We need the first length of the soft band that runs along the back of the index finger in a powered glove. It ties the finger to the back plate and guides the wires past the knuckle, which bends 0 to 80 degrees.

Datum: the knuckle axis, x toward the fingertip. The finger's radius is 10.5 mm here and 8.7 mm at x = 42.
- Back plate: ends at x = -9. A rebate in its skin side is 5 mm deep and 9.6 wide, and reaches from 10.5 to 12 mm above the axis.
- Next length: a half lap 6.4 mm long, centred at x = 26. It brings the half next to the skin, 8 mm wide at the lap's centre and 21 at its ends.
- Opening wire: along the back, 5.5 mm above the skin.
- Closing wire: on both sides at x = 21, 11.3 mm from the finger's centre, 30 degrees toward the palm. Each side guide takes about 65 N at half bend, estimated, and more in a fist.

Both wires slide in PTFE tubes, 1.5 x 5 mm, etched outside so that silicone bonds to them. Expect sweat and wiping. 100 a year.

At 80 degrees the band's mid-line over the knuckle grows by 12 x 1.40 = 17 mm, so the piece must stretch easily there yet hold its wire guides. I cast it in silicone, 3 mm thick and 22 wide, round the PTFE tubes and a polyester cord.

Three diamond openings, 11.5 mm wide and 6.1 to 8.1 long, let the sides spread and straighten instead of stretching a solid sheet. Between them the band narrows to 8 mm bridges. Two saddles there, and a third on the far lap, lift the opening wire's guides to 5.5 mm above the skin.

From the third diamond an arm curves down each side of the finger to the closing wire's guide. At the guide it has 12.6 mm2, so 65 N would put about 5 MPa on plain silicone. In a fist the wire turns by 80 degrees instead of 40, and the load grows to about 65 x sin 40 / sin 20 = 122 N, or 9.7 MPa. Casting silicone breaks at about 3 to 8 MPa, and stretches to several times its length first, so silicone alone would not hold the guides.

A braided polyester cord, 0.5 mm thick and breaking at 80 N or more, therefore ties the two side tubes together. It makes six laps, side by side, round both tubes, up the arms and across the band. Twelve strands lie in each arm, so each takes 122 / 12 = 10 N; a knot that halves the cord's strength still holds 40 N. Led round the third diamond, the cord would pull itself straight and cut into the opening, so it crosses in a bar 4 mm wide, which leaves a slit on either side. Even if this diamond then gave nothing, the first two, 23.4 mm long as moulded, would take the knuckle's 17 mm by stretching 73%, which silicone bears.

The cord is wound over a first coat of silicone, 1 mm thick at the sides and 1.5 on the back, which keeps it off the skin. Its ends are knotted at the root of one arm, and the rest is poured over it. The program draws the cord's room as one flat bundle, 3 x 1 mm.

A tongue 7.8 wide and 1.5 thick fits the back plate's rebate. The far end keeps only its outer half thickness for the lap. The program draws the piece as worn, with a bend of about 15 degrees at the knuckle and its diamonds stretched. It is moulded straight and 3 mm shorter, with all three openings 6.1 mm long; make_finger_strap('Relaxed Index', 0) gives that shape for the mould.

CAD program (FreeCAD, mm):

```python
"""Index strap root, as worn. Origin in the knuckle axis; the fingertip lies toward -x (the brief's x is reversed), and the back of the finger toward -z."""

import FreeCAD as App
import Part
from FreeCAD import Vector
import math

LINER_D = 1.5
GUIDE_L = 5

BONE = 42  # length of the first phalanx
BENT = 13  # angle of the knuckle
LEAD = 9  # from the back plate to the knuckle
PITCHES = (11.7, 13.7, 12.7, 12.7)  # length of each diamond, as stretched
GRIP_CELL, GRIP_AT, GRIP_ANGLE = 2, 21, 30  # for the pair of grips: its diamond, how far along the phalanx the wire guides sit, and how far round toward the palm
SEAM = 3  # the bridge at which the next length of the strap is lapped
LEANS = (-2.5, 0, 0)  # how far the saddle on each bridge leans toward the fingertip
JOINT_R = (10.5, 8.7)  # the finger's radius at knuckle and middle joint
STRAP_T, STRAP_W, BRIDGE_W, BRIDGE_L, CELL_TIP = 3, 22, 8, 1.6, 6  # finger strap
SEAM_LAP, END_LAP = 6.4, 5  # half laps between its lengths, and into the back plate
DIAMOND_W, DIAMOND_WEB = 11.5, 5.6  # the opening, and the silicone between two openings
BRIDGE_WIRE, BARREL_D, BARREL_L = 4, 3.4, 4  # the extension wire lies this far above the strap's mid-line, and so spans each joint clear of the skin, in the fist too
SADDLE_FOOT, SADDLE_TOP = (4.4, 6), (2.6, 3)  # length and width of the saddle under each of its guides
GRIP_T, GRIP_W, KNOB_D = 3, 4.8, 4.4
CORD_W, CORD_T, CORD_BAR = 3, 1, 4  # the cord that ties a diamond's two side tubes together, as a flat bundle of 12 strands, and the width of the bar that takes it over the opening

# The mid-line of the strap: straight to the knuckle, a bend round its axis, and straight along the phalanx.
# u runs along the strap, v across it, and n outward from the mid-line.
BEND_R = JOINT_R[0] + STRAP_T / 2
BEND = math.radians(BENT) + math.asin((JOINT_R[0] - JOINT_R[1]) / BONE)
BEND_END = LEAD + BEND_R * BEND


def turn(u):
    """How far the strap has turned round the knuckle at u, in radians."""
    return min(max((u - LEAD) / BEND_R, 0), BEND)


def point(u, v=0, n=0):
    a = turn(u)
    s = u - LEAD - a * BEND_R
    r = BEND_R + n
    return Vector(-r * math.sin(a) - s * math.cos(a), v, -r * math.cos(a) + s * math.sin(a))


def frame(u, v=0, n=0):
    return App.Placement(point(u, v, n), App.Rotation(Vector(0, 1, 0), math.degrees(turn(u)) - 180))


def strip(width, first, last, faces=(-1, 1)):
    """The plain strap from first to last; faces are counted outward from the mid-line, in half thicknesses."""
    marks = [first, *(u for u in (LEAD, BEND_END) if first + 0.01 < u < last - 0.01), last]
    inner, outer = (n * STRAP_T / 2 for n in faces)
    edges = []
    for n, other, stops in ((inner, outer, marks), (outer, inner, marks[::-1])):
        for a, b in zip(stops, stops[1:]):
            p, m, q = (point(u, -width / 2, n) for u in (a, (a + b) / 2, b))
            if LEAD < (a + b) / 2 < BEND_END:
                edges.append(Part.Arc(p, m, q).toShape())
            else:
                edges.append(Part.makeLine(p, q))
        edges.append(Part.makeLine(point(stops[-1], -width / 2, n), point(stops[-1], -width / 2, other)))
    return Part.Face(Part.Wire(edges)).extrude(Vector(0, width, 0))


def punch(outline, rounded=True):
    """A prism through the strap that has this outline (u, v) when the strap lies flat."""
    middle = frame((min(u for u, v in outline) + max(u for u, v in outline)) / 2)
    inverse = middle.inverse()
    rays = [[inverse.multVec(point(u, v, n * STRAP_T / 2)) for n in (-1, 1)] for u, v in outline]
    wires = []
    for height in (min(p.z for p, q in rays) - 0.2, max(q.z for p, q in rays) + 0.2):
        points = [middle.multVec(p + (q - p) * ((height - p.z) / (q.z - p.z))) for p, q in rays]
        if rounded:
            curve = Part.BSplineCurve()
            curve.interpolate(Points=points, PeriodicFlag=True, Parameters=[float(i) for i in range(len(points) + 1)])
            wires.append(Part.Wire([curve.toShape()]))
        else:
            wires.append(Part.makePolygon(points + points[:1]))
    return Part.makeLoft(wires, True, True)


def rounded_rectangle(length, width, r):
    x, y = length / 2 - r, width / 2 - r
    arcs = [Part.makeCircle(r, Vector(cx, cy, 0), Vector(0, 0, 1), a, a + 90)
            for cx, cy, a in ((x, -y, 270), (x, y, 0), (-x, y, 90), (-x, -y, 180))]
    edges = []
    for before, arc in zip(arcs[-1:] + arcs[:-1], arcs):
        edges += [Part.makeLine(before.valueAt(before.LastParameter), arc.valueAt(arc.FirstParameter)), arc]
    return Part.Wire(edges)


def placed(shape, place):
    return shape.transformed(place.toMatrix())


def rod(d, length):
    """A cylinder along x, centred on the origin."""
    return Part.makeCylinder(d / 2, length, Vector(-length / 2, 0, 0), Vector(1, 0, 0))


def barrel(d, length):
    """The bead of silicone round a wire guide, along x."""
    part = rod(d, length)
    return part.makeFillet(d / 6, [e for e in part.Edges if isinstance(e.Curve, Part.Circle)])


def saddle(lean):
    """From inside a bridge up to the axis of its wire guide, which is the origin."""
    foot = rounded_rectangle(*SADDLE_FOOT, 0.6)
    foot.translate(Vector(-lean, 0, STRAP_T / 2 - 0.4 - BRIDGE_WIRE))
    return Part.makeLoft([foot, rounded_rectangle(*SADDLE_TOP, 0.6)], True, True)


def grip_guide(side):
    """Place of the flexion wire's guide on this side."""
    reach = JOINT_R[0] + (JOINT_R[1] - JOINT_R[0]) * GRIP_AT / BONE + KNOB_D / 2 - 0.5
    y, z = reach * math.cos(math.radians(GRIP_ANGLE)), reach * math.sin(math.radians(GRIP_ANGLE))
    bone = App.Placement(Vector(0, 0, 0), App.Rotation(Vector(0, 1, 0), BENT))
    return bone * App.Placement(Vector(-GRIP_AT, side * y, z), App.Rotation(Vector(0, 0, 1), 180))


def grip_arm(u, side, knob, cord=False):
    """One arm, from the tip of its diamond round the finger's side to its wire guide; or the cord's room in it."""
    root = frame(u, side * (STRAP_W / 2 - GRIP_T / 2 - 0.3), 0.6)
    start, tip = root.Base, knob.Base
    root_along, knob_along = (p.Rotation.multVec(Vector(1, 0, 0)) for p in (root, knob))
    sections = []
    widest = abs(start.y) + 1.2
    for t, bow, width in ((0, 0, CELL_TIP - 0.3), (0.33, 0.8, CELL_TIP - 0.4), (0.7, 1, GRIP_W + 0.1), (1, 0, GRIP_W - 0.5)):
        centre = start + (tip - start) * t
        centre += Vector(0, (side * widest - centre.y) * bow, 0)
        section = rounded_rectangle(*((CORD_W, CORD_T, 0.4) if cord else (width, GRIP_T, 0.6)))
        along = root_along * (1 - t) + knob_along * t
        sections.append(placed(section, App.Placement(centre, App.Rotation(Vector(1, 0, 0), along))))
    return Part.makeLoft(sections, True, False, False, 8)


marks = [sum(PITCHES[:k]) for k in range(len(PITCHES) + 1)]
lap = SEAM_LAP / 2

strap = strip(STRAP_W, 0, marks[SEAM] - lap)
strap = strap.fuse(strip(STRAP_W, marks[SEAM] - lap, marks[SEAM] + lap, (0, 1))).removeSplitter()

for a, b in zip(marks, marks[1:]):
    u, half, wide = (a + b) / 2, (b - a - DIAMOND_WEB) / 2, DIAMOND_W / 2
    quarter = [(half, 0), (0.82 * half, 0.3 * wide), (0.36 * half, 0.78 * wide)]
    upper = [*quarter, (0, wide), *((-du, v) for du, v in quarter[::-1])]
    strap = strap.cut(punch([(u + du, v) for du, v in upper + [(du, -v) for du, v in upper[-2:0:-1]]]))

for k in range(SEAM + 1):
    before = (marks[k - 1] + marks[k] + CELL_TIP) / 2 if k else -CELL_TIP
    after = (marks[k] + marks[k + 1] - CELL_TIP) / 2
    notch = [(before, STRAP_W / 2 + 0.1), (marks[k] - BRIDGE_L / 2, BRIDGE_W / 2),
             (marks[k] + BRIDGE_L / 2, BRIDGE_W / 2), (after, STRAP_W / 2 + 0.1)]
    for side in (1, -1):
        strap = strap.cut(punch([(u, side * v) for u, v in notch], rounded=False))

strap = strap.fuse(strip(BRIDGE_W - 0.2, -END_LAP, 0, (-1, 0))).removeSplitter()

tied = (marks[GRIP_CELL] + marks[GRIP_CELL + 1]) / 2
grips = [(side, grip_guide(side)) for side in (1, -1)]
for side, knob in grips:
    strap = strap.fuse(grip_arm(tied, side, knob)).removeSplitter()
    strap = strap.fuse(placed(barrel(KNOB_D, BARREL_L), knob)).removeSplitter()

# a bar takes the cord straight over the opening
strap = strap.fuse(strip(DIAMOND_W + 1, tied - CORD_BAR / 2, tied + CORD_BAR / 2)).removeSplitter()

# The extension wire's guides
guides = []
for u, lean in zip(marks[1:], LEANS):
    place = frame(u, 0, BRIDGE_WIRE) * App.Placement(Vector(lean, 0, 0), App.Rotation())
    strap = strap.fuse(placed(saddle(lean), place)).removeSplitter()
    strap = strap.fuse(placed(barrel(BARREL_D, BARREL_L), place)).removeSplitter()
    guides.append(place)

# The liners that are moulded into the strap
for place in guides + [knob for _, knob in grips]:
    strap = strap.cut(placed(rod(LINER_D, GUIDE_L), place))

# the cord's room: across the band, round each side tube, and up each arm
strap = strap.cut(strip(STRAP_W - 2 * CORD_T, tied - CORD_W / 2 - 0.1, tied + CORD_W / 2 + 0.1, (0, 2 * CORD_T / STRAP_T)))
for side, knob in grips:
    strap = strap.cut(placed(rod(LINER_D + CORD_T, CORD_W + 0.2), knob))
    strap = strap.cut(grip_arm(tied, side, knob, cord=True))

result = strap.removeSplitter()
Part.show(result)
```
